A field robot's body needs a long edge member on each side, which joins deck, cross frames and side panels. Four are needed a year.

Datum: mid-length, the body's outer side face and the deck's underside.

- Deck screws, M5, pass down at x = ±193.5 and ±479.5, 26 and 44 mm in from the side face, into nuts below.
- Cross-frame tabs with M5 nuts lie 5 mm inside the side face. Their screws are at x = ±163 and ±515, 27 mm down, and their heads must lie flush.
- Side panels lie on the outer face and need M5 threads at x = ±184, ±288, ±392 and ±496, 24 mm down.
- Outer frame flanges begin 43 mm down. End panels stand at x = ±533.
- A deck screw's tip may emerge at x = -63, 32 mm in.
- Carry 245 N at mid-span between the inner deck screws.
- Outdoor dust and showers.

The screws come from two directions, down through the deck and in from the side, so an angle gives each a flat. I cut it from 5052 sheet and fold it once. The sheet is 5 mm thick, which fills the space between panels and frame tabs and leaves enough metal to thread M5 directly.

The side leg is 40 mm high and stops 3 mm above the frame flanges. The top leg is 60 mm wide and takes both rows of deck screws. At mid-span the bending moment is 245 × 387 / 4 = 23.7 Nm. With a section modulus near 2,080 mm³ that is 11 MPa.

Frame screws are countersunk, so the panels lie flat over them. A 6.6 mm hole clears the deck screw's tip. The rail runs the full 1,066 mm in one piece and is powder coated.

The part in build123d (millimetres):

```python
"""Top rail, as it stands on the robot's left side.

x = 0 is mid-length, y = 0 the robot's middle and z = 0 the ground; the outer side face is at y = 150 and the deck's underside at z = 440.
"""

import math
from build123d import *

THIN, MEDIUM, THICK = 2, 3, 5  # sheet thicknesses
BEND_R = {THIN: 2, MEDIUM: 4, THICK: 7}
CLEAR = {2: 2.4, 3: 3.4, 4: 4.5, 5: 5.5, 6: 6.6, 8: 9, 16: 16.3, 22: 22.3}
SINK_D = 11.2  # countersink for ISO 10642 M5
WHEELBASE = 673
AXLE_X = WHEELBASE / 2
BODY_X = 535
BODY_Y = 150
TOP_Z = 440
DECK_Z = TOP_Z + THICK
BAY_X = 145
END_X = BODY_X - THIN
FRAME_SCREW = 18
TOP_RAIL_Y, TOP_RAIL_Z = 90, 400
HOOP_X = 164
HOOP_Y = 115
HOOP_SCREW = 21
PANEL_TOP_ROW = 416
CHAIN_X = 63
CHAIN_Y = -132
CHAIN_FOOT = 5
X, Y, Z = Vector(1, 0, 0), Vector(0, 1, 0), Vector(0, 0, 1)
HERE, ABOUT_FACE, SIDES, CUT = Location(), Rot(0, 0, 180), (-1, 1), Mode.SUBTRACT


def spot(x, y, z, out=Z, across=None):
    """A place on a face, with its z pointing out of the work."""
    return Plane((x, y, z), x_dir=across, z_dir=out).location


def carried(frames, spots):
    """The spots of a piece, for each of the places in which it stands."""
    return [frame * s for frame in (frames if isinstance(frames, list) else [frames]) for s in spots]


def sunk(spots, depth):
    return [s * Pos(0, 0, -depth) for s in spots]


def outline(*corners):
    """A sketch through corners (x, y) or (x, y, radius)."""
    points, runs = [Vector(*c[:2]) for c in corners], []
    for k, corner in enumerate(corners):
        here, radius = points[k], corner[2] if len(corner) > 2 else 0
        back, on = (points[k - 1] - here).normalized(), (points[(k + 1) % len(points)] - here).normalized()
        half = math.radians(back.get_angle(on)) / 2
        reach, inset = radius / math.tan(half), radius / math.sin(half) - radius
        runs.append([here + back * reach, here + (back + on).normalized() * inset, here + on * reach] if radius else [here])
    edges = []
    for run, following in zip(runs, runs[1:] + runs[:1]):
        if len(run) == 3:
            edges.append(Edge.make_three_point_arc(*run))
        if (run[-1] - following[0]).length > 1e-6:
            edges.append(Edge.make_line(run[-1], following[0]))
    return Face(Wire(edges))


def offset_line(points, distance):
    """The polyline that runs at this distance to the left of the given one."""
    points = [Vector(*p) for p in points]
    normals = [Z.cross(b - a).normalized() for a, b in zip(points, points[1:])]
    pairs = zip(normals[:1] + normals, normals + normals[-1:])
    return [tuple(p + (m + n) * (distance / (1 + m.dot(n))))[:2] for p, (m, n) in zip(points, pairs)]


def folded(t, *points, r=None):
    """The section of a folded sheet: the points run along one face, and the metal lies to their left."""
    r, path = BEND_R[t] if r is None else r, [Vector(*p) for p in points]
    lefts = [(b - a).cross(c - b).Z > 0 for a, b, c in zip(path, path[1:], path[2:])]
    near = [(*p, radius) for p, radius in zip(points, [0, *[r + t * left for left in lefts], 0])]
    far = [(*p, radius) for p, radius in zip(offset_line(points, t), [0, *[r + t * (not left) for left in lefts], 0])]
    return outline(*near, *reversed(far))


def prism(axis, sketch, start, end, mode=Mode.ADD):
    """Extrudes a sketch along an axis. Its two coordinates are y, z for "x"; x, z for "y"; x, y for "z"."""
    plane, way = {"x": (Plane.YZ, X), "y": (Plane.XZ, Y), "z": (Plane.XY, Z)}[axis]
    extrude(sketch.moved(Pos(way * min(start, end)) * plane.location), amount=abs(end - start), dir=way, mode=mode)


def holes(spots, d, depth):
    with Locations(*sunk(spots, depth / 2)):
        Hole(d / 2, depth / 2)


def countersunk_holes(spots, depth):
    with Locations(*spots):
        Cone(0, SINK_D / 2, SINK_D / 2, align=(Align.CENTER, Align.CENTER, Align.MAX), mode=CUT)
    holes(spots, CLEAR[5], depth)


BOTH_ENDS = [HERE, ABOUT_FACE]
AXLES = [Pos(-AXLE_X, 0, 0), ABOUT_FACE * Pos(-AXLE_X, 0, 0)]
BAY_WALLS, END_FRAMES = carried(BOTH_ENDS, [Pos(BAY_X, 0, 0)]), carried(BOTH_ENDS, [Pos(-END_X, 0, 0)])
FRAMES = BAY_WALLS + END_FRAMES
FRAME_HIGH = [spot(FRAME_SCREW, s * BODY_Y, 413, Y * s) for s in SIDES]
PANEL_TOP_X = (184, 288, 392, 496)
TOP_ROW = [spot(e * x, s * (BODY_Y + THIN), PANEL_TOP_ROW, Y * s) for s in SIDES for e in SIDES for x in PANEL_TOP_X]
LEG_PLACES = [turn * Pos(-HOOP_X, s * HOOP_Y, 0) for turn in BOTH_ENDS for s in SIDES]
HOOP_LEGS = carried(AXLES, LEG_PLACES)
LEG_DECK = [spot(HOOP_SCREW, y, DECK_Z) for y in (-9, 9)]
DECK_SCREWS = carried(HOOP_LEGS, LEG_DECK)
CHAIN_ANCHOR = Pos(CHAIN_X, CHAIN_Y, DECK_Z)
CHAIN_SCREWS = [spot(0, s * 14, CHAIN_FOOT) for s in SIDES]
RAIL_SUNK = [s for s in carried(FRAMES, FRAME_HIGH) if s.position.Y > 0]
RAIL_TAPPED = [s for s in sunk(TOP_ROW, THIN) if s.position.Y > 0]

with BuildPart() as rail:
    prism("x", folded(THICK, (BODY_Y, TOP_RAIL_Z), (BODY_Y, TOP_Z), (TOP_RAIL_Y, TOP_Z)), -END_X, END_X)
    holes(DECK_SCREWS, CLEAR[5], 2 * THICK)
    countersunk_holes(RAIL_SUNK, THICK)
    holes(RAIL_TAPPED, 5, THICK)
    holes([ABOUT_FACE * CHAIN_ANCHOR * CHAIN_SCREWS[1]], CLEAR[6], CHAIN_FOOT + 2 * THICK)  # clears a screw's tip

result = rail.part
```
